A ball nut must be tied to a fixed plate so that its screw pulls a stage along. From the screw's axis, the plate's edge is 42.5 mm to one side. Its pocket there, cut 2.5 mm deep into the underside, is 24.1 mm wide, ends 53.5 mm from the axis and has its floor 10.5 mm above the axis; M3 threads lie 47.5 mm out, 9 mm either side of centre. The nut has a 14 mm body and a flange with four M3 screws at ±9.1 mm across and ±5.3 mm in height. The screw hangs from a bed, 12 mm above its axis, which moves past the part. A cover moves with it; the cover's edge runs 26 mm to the plate's side and reaches up to 4 mm above the axis. Travel is 78 mm each way, ending against faces 90 mm from mid-travel and 12 to 20 mm to the plate's side. On the other side, two limit-switch rollers, 7.8 to 10.4 mm above the axis, must be pressed back to 13 mm from it. The motor can stall at 340 N. One hundred are made yearly.

The nut's thrust acts 42.5 mm from the plate that resists it, so bending decides the shape. I mill the bracket from 6061-T6 as a tall boss with a flat tab.

The tab is 24 mm long in the direction of thrust and 5 mm thick, which leaves 1.5 mm above the cover's edge. At the plate's edge, 340 × 42.5 = 14,450 N·mm on 480 mm³ gives 30 MPa, plus some twist. The pocket's walls hold the tab with 0.1 mm of play, so the two screws needn't take the thrust in shear. The tab's ends also meet the stops, since 78 + 12 = 90 mm.

The boss is 10 mm long and 21 mm high, 1.5 mm clear of the bed. Its 14.5 mm bore leaves 0.25 mm round the nut, so the nut can find the screw's line before it is tightened. The edge 13 mm from the axis has 2 mm corner radii, so the switch rollers ride up smoothly.

The part in build123d (millimetres):

```python
"""Y nut bracket, drawn upside down: z points down, y away from the plate, and the screw's axis is the x axis."""

import math
from build123d import *

def grid(xs, ys):
    return [(x, y) for x in xs for y in ys]


def both(size, middle=0):
    return (middle - size, middle + size)


CLEAR = {2: 2.4, 2.5: 2.9, 3: 3.4, 4: 4.5}
NUT_D = 14
NUT_SCREWS = grid(both(10.5 * math.cos(math.radians(30))), both(10.5 * math.sin(math.radians(30))))
BOSS_L, BOSS_H, CAM_Y, CAM_R, TAB_L, TAB_T, TAB_Y = 10, 21, 13, 2, 24, 5, (-53, -14.5)  # the boss, its edge for the switches, and the tab
BRACKET = [(-TAB_L / 2, TAB_Y[0], 3), (TAB_L / 2, TAB_Y[0], 3), (TAB_L / 2, TAB_Y[1], 0), (BOSS_L / 2, TAB_Y[1], 2.1),
           (BOSS_L / 2, CAM_Y, CAM_R), (-BOSS_L / 2, CAM_Y, CAM_R), (-BOSS_L / 2, TAB_Y[1], 2.1), (-TAB_L / 2, TAB_Y[1], 0)]
TAB_SCREWS = grid(both(9), [-47.5])
BOSS = [(-BOSS_L / 2, -16, 1), (BOSS_L / 2, -16, 1), *BRACKET[4:6]]


def facing(way, level, points):
    """Places on the face that looks along way ("+x" to "-z"); the points give the other two axes."""
    k, sign = "xyz".index(way[1]), int(way[0] + "1")
    return [Plane((*p[:k], level, *p[k:2]), z_dir=[sign * (n == k) for n in range(3)]).location for p in points]


def rounded(corners):
    """A face from its corners: x, y, radius."""
    with BuildSketch() as face:
        Polygon(*[c[:2] for c in corners], align=None)
        for x, y, radius in corners:
            if radius:
                fillet(face.vertices().sort_by_distance((x, y, 0))[0], radius)
    return face.sketch


def nut_bracket():
    """The boss takes the ball nut and works the limit switches; the tab meets the hard stops."""
    with BuildPart() as bracket:
        for outline, height in ((BRACKET, TAB_T), (BOSS, BOSS_H)):
            with BuildSketch(Plane.XY.offset(-BOSS_H / 2)):
                add(rounded(outline))
            extrude(amount=height)
        with Locations(facing("+x", 0, [(0, 0)])):
            Hole((NUT_D + 0.5) / 2)
        with Locations(facing("+x", 0, NUT_SCREWS)):
            Hole(3 / 2)
    return bracket.part


with BuildPart() as bracket:
    add(nut_bracket())
    with Locations(TAB_SCREWS):
        Hole(CLEAR[3] / 2)

result = bracket.part
```
